A robot arm's shoulder is a fork. One side is part of the fork's body; this part is the other side, fitted after the arm is in place. The datum is the joint's axis, with x across and z up, in mm.

- It carries the outer ring of a ball bearing, 80 × 95 × 7, flush with the face toward the arm.
- The fork's body offers a flat side face with four M6 threads at (±47, −94) and (±47, −110), and holes for 4 mm dowels at (±34, −102). Below, a ledge lies at z = −121.
- An outer cover is held by two M3 screws at (±41, −66). Its inside follows this part at 58 mm from the axis, with a 2 mm foam tape between to be squeezed.
- Load: up to 1.6 kN on the bearing in any direction in the cheek's plane, when the gun is pushed sideways.
- Damp air; 100 a year.

The load lies in the part's own plane, so a flat plate carries it well. I mill it from 6061-T6 plate, tumble it and anodise it. At 100 a year a casting would need a tool and still need the same bores.

The plate is 9 mm thick: 7 for the bearing and 2 for a lip behind it, which stops the bearing moving outward. The seat is 95.03 mm, for a bonded ring.

The outline is 113.6 mm wide with a round top of 56.8 mm radius. That leaves 9.3 mm of metal round the bearing and a 1.2 mm gap to the cover, which squeezes the 2 mm tape. The foot stops 1 mm above the ledge, so the dowels alone set the height.

A 1.6 kN push at the bearing bends the plate at the upper screws: 1,600 N × 94 mm gives about 12 MPa there. The M6 heads are sunk 6 mm, flush with the outer face.

CAD program (CadQuery, mm):

```python
"""Shoulder far cheek."""

import cadquery as cq

SLIP = 0.03
CLEARANCE = {3: 3.4, 4: 4.5, 5: 5.5, 6: 6.6, 8: 9}
COUNTERBORE = {3: 6.2, 4: 7.5, 5: 9.5, 6: 11, 8: 14}
DOWEL_D = 4

TRUNNION_D = 80
TRUNNION_W, TRUNNION_SECTION = 7, 7.5  # thin ball bearings of series 67

RADIUS = 61  # of the cheeks
FOOT = -121  # lower edge of the cheeks
CHEEK_M = 6
CHEEK_SCREWS = [(-47, -94), (47, -94), (-47, -110), (47, -110)]
DOWELS = [(-34, -102), (34, -102)]
FAR_SCREWS = [(-41, -66), (41, -66)]
INSET = 4.2  # the cheeks stand back from the covers' outside by this much
FAR_CHEEK_T = 9


def make_far_cheek():
    """Lies on z = 0 with its outer face, the fork's x and z as its x and y."""
    r, foot = RADIUS - INSET, FOOT + 1
    seat = TRUNNION_D + 2 * TRUNNION_SECTION + SLIP
    top = cq.Workplane("XY", origin=(0, 0, FAR_CHEEK_T))

    return (
        cq.Workplane("XY")
        .moveTo(-r, 0)
        .lineTo(-r, foot)
        .lineTo(r, foot)
        .lineTo(r, 0)
        .threePointArc((0, r), (-r, 0))
        .close()
        .extrude(FAR_CHEEK_T)
        # bearing seat
        .copyWorkplane(top)
        .cboreHole(seat - 5, seat, TRUNNION_W)
        .faces(">Z")
        .edges("%CIRCLE")
        .edges(cq.selectors.RadiusNthSelector(0))
        .chamfer(0.3)
        # cheek screws, with their heads in the outer face
        .copyWorkplane(top)
        .pushPoints(CHEEK_SCREWS)
        .hole(CLEARANCE[CHEEK_M])
        .copyWorkplane(cq.Workplane("XY"))
        .pushPoints(CHEEK_SCREWS)
        .circle(COUNTERBORE[CHEEK_M] / 2)
        .cutBlind(FAR_CHEEK_T - 3)
        # dowels and cover screws
        .copyWorkplane(top)
        .pushPoints(DOWELS)
        .hole(DOWEL_D)
        .copyWorkplane(top)
        .pushPoints(FAR_SCREWS)
        .hole(3)
    )


result = make_far_cheek()
```
